Between a 2.5-inch drive and a tray's plastic left rail goes a part that clamps the drive, earths it and holds the rail's springs. x runs right from the tray's middle, y back from its face, z up; all in mm.

- Rail: inner face x −35.1, but −35.4 below z 1.9, where a flat cable lies; outer −37.7. Slots 0.6 high and 2.8 long at z −3.4, y 23.3, 35.4, 62.7, 70.7 and 98, open into recesses with floors at x −36.9, or −37.1 at y 35.4 and 70.7.
- Spring feet up to 0.1 thick lie on x −36.9 at those slots. Those at 35.4 and 70.7 must slide.
- Drive: y 16.45 to 116.9, base at z 7.2, up to 0.7 from the rail. M3 screws at y 26.3 and 102.9, z 4.2, with 4.2 shoulders.
- Nothing above z 8.
- Contact board behind the drive: front at y 117.45, two 1.7 holes at x −31.8, z ±4.4.
- A shield's tongue touches at y 15.95, z 3.9.
- 500,000 a year.

Clamping and earthing ask for metal, and the room beside the drive for a thin one. It is 0.4 mm stainless steel 304 from a progressive die.

A web lies along the rail, with 3.4 mm holes that pass the screws but not their shoulders, so the shoulders clamp it to the drive. An 8.7 mm flange turns over the drive's base at z 7.4 to 7.8. Its ends turn down, 0.1 mm clear of the drive. The front tab meets the shield's tongue. The rear one carries the contact board on two collars, 1.6 mm outside and 0.4 high, which reach 0.35 mm into the board. The sheet allows little more: each collar needs 0.35 mm³ of metal, and its 1.2 mm hole gives at most 0.45, or 0.37 once a 0.5 mm pilot hole is pierced. A collar 0.7 high would need 0.62.

Five tabs, 2.4 mm wide, pass through the rail and fold up outside it. They fix the strip and hold the spring feet without rivets, so they leave the die straight and are folded after fitting. Where a foot must slide, the tab folds onto the recess's ledge and leaves 0.2 mm under it.

The flange also has two 2.7 mm holes and a shallow scored line.

CAD program (FreeCAD, mm):

```python
"""Left strip."""

import math
import FreeCAD as App
import Part
from FreeCAD import Vector

drive_l = 100.45
drive_end, drive_base = 116.9, 7.2
screw_ys, screw_z, screw_d = (drive_end - 90.6, drive_end - 14), drive_base - 3, 3.4
half_w = 37.7
play = 0.2
left_t = 2.6
pocket_deep = 0.8                                        # for leaves and tabs
collar_at, collar_d, collar_h = [(-31.8, 4.4), (-31.8, -4.4)], 1.2, 0.4  # collars of the strip that place the contact board
strip_t, flange_x, flange_z, stop_x, stop_z, tail_z = 0.4, -26.4, 7.4, -33.7, 2.5, -6.2
web_ys, web_notch_z = (19, 115), 6.2
flange_hole_d, flange_hole_x, flange_hole_ys = 2.7, -30.5, (29.6, 50.1)
score_x, score_w, score_deep = -32.3, 0.3, 0.1
tab_w = 2.4
tab_z = -3.4
tab_top = 0.3
leaf_t = 0.1
side_t = 0.08
leaf_slide = 1.3
ledge_h = 0.2                                            # a tab over a sliding foot is folded onto a ledge
bow_ys = (49.7, 85)
bow_half = 11.2
bow_foot = 3
side_ys = (3.6, 4.8, 13.8, 21.8, 24.5)
left_in = left_t - half_w
floor_x = half_w - pocket_deep
bow_ends = -bow_half - bow_foot - leaf_slide, bow_half + bow_foot        # the front foot slides under its tab
tab_ys = [side_ys[-1] - tab_w / 2] + [y + end + k * tab_w / 2 for y in bow_ys for end, k in zip(bow_ends, (1, -1))]
tab_gaps = [side_t] + [ledge_h, leaf_t] * len(bow_ys)
stop_ys = drive_end - drive_l - strip_t - 0.1, drive_end + 0.1           # the strip's front and rear tabs begin here
web_x = left_in + strip_t / 2
top_z = flange_z + strip_t / 2
strip_line = [(stop_ys[0], stop_z), (stop_ys[0], flange_z + strip_t),
              (stop_ys[1] + strip_t, flange_z + strip_t), (stop_ys[1] + strip_t, tail_z),
              (stop_ys[1], tail_z), (stop_ys[1], flange_z),
              (stop_ys[0] + strip_t, flange_z), (stop_ys[0] + strip_t, stop_z)]
strip_corner = [(left_in + 2 * strip_t, web_ys[1]), (stop_x, web_ys[1]), (stop_x, stop_ys[1] - strip_t)]     # the slant between its two bends
strip_tabs = [[(web_x, tab_z), *[(-floor_x - gap - strip_t / 2, z) for z in (tab_z, tab_top)]] for gap in tab_gaps]


def slab(xs, ys, zs):
    """A box between two x, two y and two z."""
    size = [b - a for a, b in (xs, ys, zs)]
    return Part.makeBox(*size, Vector(xs[0], ys[0], zs[0]))


def about(middle, size):
    return middle - size / 2, middle + size / 2


def prism(outline, along):
    return Part.Face(Part.makePolygon(outline + outline[:1])).extrude(along)


def bent_sheet(outline, along, t, inner, outer):
    """A prism of sheet, rounded at the numbered inner and outer corners of its bends."""
    solid = prism(outline, along)
    for corners, radius in ((inner, t), (outer, 2 * t)):
        middles = [outline[i] + along * 0.5 for i in corners]
        edges = [e for e in solid.Edges if any((e.CenterOfMass - m).Length < 1e-5 for m in middles)]
        solid = solid.makeFillet(radius, edges)
    return solid


def fixing_tab(corners, t, folded):
    """A fixing tab: folded over outside the rail, or straight as it leaves the die."""
    (x0, z), (x1, _), (_, top) = corners
    root = z + 1.5 * t + play
    h = t / 2
    if folded:
        end = [(x1 - h, z - h), (x1 - h, top), (x1 + h, top), (x1 + h, z + h)]
        inner, outer = (-3, -2), (1, 2)
    else:
        reach = top - z - 1.5 * t * (2 - math.radians(90))
        end = [(x1 - reach, z - h), (x1 - reach, z + h)]
        inner, outer = (-2,), (1,)
    outline = [(x0 + h, root), (x0 + h, z - h), *end, (x0 - h, z + h), (x0 - h, root)]
    return bent_sheet([Vector(x, -tab_w / 2, z) for x, z in outline], Vector(0, tab_w, 0), t, inner, outer)


folded = True

web_z = tab_z + 1.5 * strip_t

# Flange over the drive's base, turned down at both ends; web along the rail
flange = bent_sheet([Vector(stop_x, y, z) for y, z in strip_line],
                    Vector(flange_x - stop_x, 0, 0), strip_t, (5, 6), (1, 2))
angle_line = [(stop_x, flange_z + strip_t), (left_in, flange_z + strip_t), (left_in, web_z),
              (left_in + strip_t, web_z), (left_in + strip_t, flange_z), (stop_x, flange_z)]
angle = bent_sheet([Vector(x, web_ys[0], z) for x, z in angle_line],
                   Vector(0, web_ys[1] - web_ys[0], 0), strip_t, (4,), (1,))
corner = prism([Vector(x, y, flange_z) for x, y in strip_corner], Vector(0, 0, strip_t))
front = slab(about(web_x, strip_t), (stop_ys[0] + strip_t, web_ys[0]), (web_z, web_notch_z))
tabs = [
    fixing_tab(tab if folded else strip_tabs[0], strip_t, folded).translated(Vector(0, y, 0))
    for y, tab in zip(tab_ys, strip_tabs)
]

flange_holes = [
    Part.makeCylinder(flange_hole_d / 2, strip_t, Vector(flange_hole_x, y, flange_z))
    for y in flange_hole_ys
]
screw_holes = [
    Part.makeCylinder(screw_d / 2, strip_t, Vector(left_in, y, screw_z), Vector(1, 0, 0))
    for y in screw_ys
]
collars = [
    Part.makeCylinder((collar_d + strip_t) / 2, collar_h, Vector(x, stop_ys[1] + strip_t, z), Vector(0, 1, 0))
    for x, z in collar_at
]
collar_holes = [
    Part.makeCylinder(collar_d / 2, collar_h + strip_t, Vector(x, stop_ys[1], z), Vector(0, 1, 0))
    for x, z in collar_at
]
score = slab(about(score_x, score_w), (web_ys[0] + 2, web_ys[1]), about(top_z + strip_t / 2, 2 * score_deep))

strip = flange.multiFuse([angle, front, corner, *tabs, *collars]).removeSplitter()
for hole in [*flange_holes, *screw_holes, *collar_holes, score]:
    strip = strip.cut(hole)

result = strip.removeSplitter()
Part.show(result)
```
